A toy quadcopter is switched on by a button in its roof. The cap passes the finger's push to a switch on the circuit board. Datum: the board's upper face, on the switch's axis.

- Switch: square stem of 2.4 mm, from 4.7 to 7.3 mm high; 1.6 N, travel 0.25 mm.
- Roof hole: 9.6 mm round, with a neck 6 mm wide running 5.8 mm forward to a joint. The roof's underside round the hole is 15.4 mm high, its outside about 18.6 mm.
- The cap must not fall out, turn in its hole or load the switch at rest.
- A hard push should end on the roof, not on the switch.
- The board may stand a few tenths high or low.
- 200,000 a year.

At rest the cap simply lies on the switch's stem, so its weight is the only load. It is moulded in ABS and parted at its flange.

Its outline leaves 0.2 mm in the roof's hole. The flange reaches 0.9 mm past the cap all round and sits under the roof, so the cap cannot come out. It hangs 0.6 mm below the roof's underside, which takes up a board that stands high.

The top follows the roof and lies 0.08 mm below it. The switch travels 0.25 mm, so the finger lands on the roof by the time the switch bottoms, even if the board stands 0.3 mm high: the cap is then 0.22 mm proud at rest and 0.03 mm below the roof when pressed. A top that stood 0.22 mm proud with the board at its drawn height would still be 0.27 mm proud when the switch bottoms on the high board, and a hard push would end on the switch. With the board 0.3 mm low, the cap must be pushed to 0.63 mm below the roof; a fingertip of 8 mm radius reaches 1.6 mm into the 9.6 mm hole.

A hollow boss reaches down to the stem. Its square socket is 2.5 mm wide and 2.2 mm deep, with a chamfered mouth, and it keeps the neck in line with its slot. Above the socket the bore narrows to a 2.1 mm round, which leaves a ledge for the stem to push on and takes plastic out of the boss. The cap is hollowed round the boss for the same reason. A shallow sink mark over the boss must still be expected: its wall is 1.7 mm where it meets the 1.5 mm top, and about 0.9 mm would be safe. The top gets a fine texture to hide it; that face looks along the mould's opening, so the texture needs no more draft.

CAD program (build123d, mm):

```python
"""Button cap. Lies loose on the switch's plunger, captive under the roof; a finger lands on the roof by the time the switch bottoms, even if the board stands 0.3 mm high.
The brief's datum is at (0, -34, 31) here, and forward is -y."""

from functools import cache
from math import radians, tan
from build123d import *

WALL = 1
RIB_DRAFT = 0.7
GAP = 0.1
ROOF = [(-100, 16.6, 39, 0.4, 0.3), (-80, 16.3, 43.6, 0.8, 0.42), (-60, 16, 46.6, 1.1, 0.55), (-40, 16, 48.2, 1.3, 0.6),
        (-20, 15.8, 48.4, 1.3, 0.58), (0, 15.4, 47.6, 1.2, 0.58), (26, 14.8, 45.5, 0.9, 0.56), (54, 13.6, 41.2, 0.5, 0.56)]
SPINE_FROM, SPINE_STEP = -32, 1.4  # behind this y the crown stands ever more proud of the shoulders
HOOD_EDGE = (16, -39.7)  # x, y: the joint ahead of the button runs straight across the roof at this y, out to this x on either side
BUTTON_Y = -34
BUTTON_R = 4.6
BUTTON_NECK = 5.6
BUTTON_FLOAT = 0.6
SWITCH_H = 7.3
STEM_W = 2.4
STEM_L = 2.6
BOARD_TOP = 31


def slope(angle):
    return tan(radians(angle))


def block(x0, x1, y0, y1, z0, z1, draft=0):
    """A rib or pocket with these sides at z0, narrowing toward z1."""
    with BuildPart() as part:
        with BuildSketch(Plane.XY.offset(z0)):
            with Locations(((x0 + x1) / 2, (y0 + y1) / 2)):
                Rectangle(abs(x1 - x0), abs(y1 - y0))
        if draft:
            with BuildSketch(Plane.XY.offset(z1)):
                with Locations(((x0 + x1) / 2, (y0 + y1) / 2)):
                    Rectangle(*(abs(size) - 2 * abs(z1 - z0) * slope(draft) for size in (x1 - x0, y1 - y0)))
            loft(ruled=True)
        else:
            extrude(amount=z1 - z0)
    return part.part


def peg(d, z0, z1, draft=0, at=(0, 0)):
    """A boss or core pin of diameter d at z0, narrowing toward z1."""
    with BuildPart() as part:
        with BuildSketch(Plane.XZ):
            Polygon((0, z0), (d / 2, z0), (d / 2 - abs(z1 - z0) * slope(draft), z1), (0, z1), align=None)
        revolve(axis=Axis.Z)
    return part.part.moved(Location(at))


@cache
def roof(depth=0):
    """All that lies more than depth under the crowned, creased roof."""
    edge, base = 38, 15
    with BuildPart() as part:
        for y, half, crease, crown, fall in ROOF:
            z = crease - 1.12 * depth
            eaves = z - fall * (edge - half)
            with BuildSketch(Plane.XZ.offset(-y)):
                with BuildLine():
                    ThreePointArc((-half, z), (0, z + crown), (half, z))
                    Polyline((half, z), (edge, eaves), (edge, base), (-edge, base), (-edge, eaves), (-half, z))
                make_face()
        loft()
        for side in (1, -1):
            for y, half, crease, _, fall in ROOF:
                z, step = crease - 1.12 * depth, SPINE_STEP * (y - SPINE_FROM) / (ROOF[-1][0] - SPINE_FROM)
                corners = [(half - depth - 0.8, z + 3), (half - depth + 0.2, z - step + depth * fall / 3), (edge + 1, z - fall * (edge + 1 - half) - step / 2), (edge + 1, z + 3)]
                with BuildSketch(Plane.XZ.offset(-y)):
                    Polygon(*[(side * x, height) for x, height in corners][::side], align=None)
            loft(mode=Mode.SUBTRACT)
    return part.part


def button_outline(grow, z):
    with BuildSketch(Plane.XY.offset(z)) as sketch:
        with Locations((0, BUTTON_Y)):
            Circle(BUTTON_R + grow)
            Rectangle(BUTTON_NECK + 2 * grow, BUTTON_Y - HOOD_EDGE[1] - GAP + grow, align=(Align.CENTER, Align.MAX))
    return sketch.sketch


BUTTON_SEAT = 46.4  # underside of the roof round the button
SWITCH_TOP = BOARD_TOP + SWITCH_H

flange, half, mouth = BUTTON_SEAT - BUTTON_FLOAT, (STEM_W + GAP) / 2, SWITCH_TOP - STEM_L + 0.4
with BuildPart() as cap:
    extrude(button_outline(0, flange), 5, taper=1)
    add(roof(0.07), mode=Mode.INTERSECT)  # the top lies just below the roof's outside, and gets a fine texture
    extrude(button_outline(0.9, flange), -1)  # flange under the roof
    extrude(button_outline(-WALL, flange - 1), 3.2, taper=1, mode=Mode.SUBTRACT)
    with Locations((0, BUTTON_Y)):  # a square socket for the switch's stem
        add(peg(STEM_W + 2.6, mouth, BUTTON_SEAT + 2.2, -RIB_DRAFT))
        add(block(-half, half, -half, half, mouth, SWITCH_TOP), mode=Mode.SUBTRACT)
        add(block(-half - 0.3, half + 0.3, -half - 0.3, half + 0.3, mouth, mouth + 0.4, 45), mode=Mode.SUBTRACT)
        add(peg(STEM_W - 0.3, SWITCH_TOP, BUTTON_SEAT + 1.5, RIB_DRAFT), mode=Mode.SUBTRACT)

result = cap.part
```
